Inside a sack clamp, a vertical air cylinder drives a crossbar that works the jaws. This part joins the piston rod to the crossbar.

Measured down from the cylinder's face, with the rod drawn in:
- The rod ends in a male thread, M16 × 1.5, from 37 to 69 mm. A thin nut, 8 mm high and 24 mm across flats, locks the joint from above.
- The crossbar is a steel tube, 30 mm wide with a 3 mm wall. Its top is at 135 mm and has a 12 mm hole on the rod's axis.
- Nothing else comes within 40 mm of that axis.

The cylinder pushes with 1,870 N and pulls with a little less, several hundred times a shift. The part is welded to the crossbar. 300 per year.

The lock nut ends at 37 + 8 = 45 mm and the crossbar begins at 135 mm, so the body is 90 mm long. That is a simple job for a lathe: round bar in S235, which welds well to the crossbar.

The diameter is 25 mm. It gives the 24 mm nut a full seat and leaves 4.5 mm of wall round the M16 thread. There the section is 290 mm², so 1,870 N makes only 6 MPa; the nut sets the size, not the load.

The thread is tapped 28 mm deep. The rod enters 69 - 45 = 24 mm, one and a half diameters, and never reaches the bottom before the nut is tight. Below, the bar stays solid.

A spigot, 11.8 mm in diameter and 3 mm long, drops into the crossbar's hole. It centres the part for welding without a jig.

The model, in FreeCAD:

```python
"""Crosshead boss. z = 0 is the crossbar's top, 135 mm below the cylinder's face, and z points up; CROSSHEAD_Z, the crossbar's middle, counts from that face, and so does GRIP's "out", but downward."""

import FreeCAD as App
import Part
from FreeCAD import Vector

WALL = 3
GRIP = dict(bore=63, stroke=160, body=281, cap=40.5, square=75, pitch=56.5, screw=8, collar=45, nose=27, rod=20, out=37, thread=16, thread_l=32, rear_port=-90)  # the air cylinder; its rod's thread begins at "out", below the face
CROSSHEAD_H = 40
CROSSHEAD_Z = -155
BOSS_D, BOSS_SPIGOT, BOSS_TAP = 25, 12, 28
JAM_NUT_H = 8
BOSS_L = -GRIP["out"] - JAM_NUT_H - CROSSHEAD_Z - CROSSHEAD_H / 2

boss = Part.makeCylinder(BOSS_D / 2, BOSS_L)
spigot = Part.makeCylinder((BOSS_SPIGOT - 0.2) / 2, WALL, Vector(0, 0, -WALL))
tap = Part.makeCylinder(GRIP["thread"] / 2, BOSS_TAP, Vector(0, 0, BOSS_L - BOSS_TAP))

result = boss.fuse(spigot).cut(tap).removeSplitter()
Part.show(result)
```
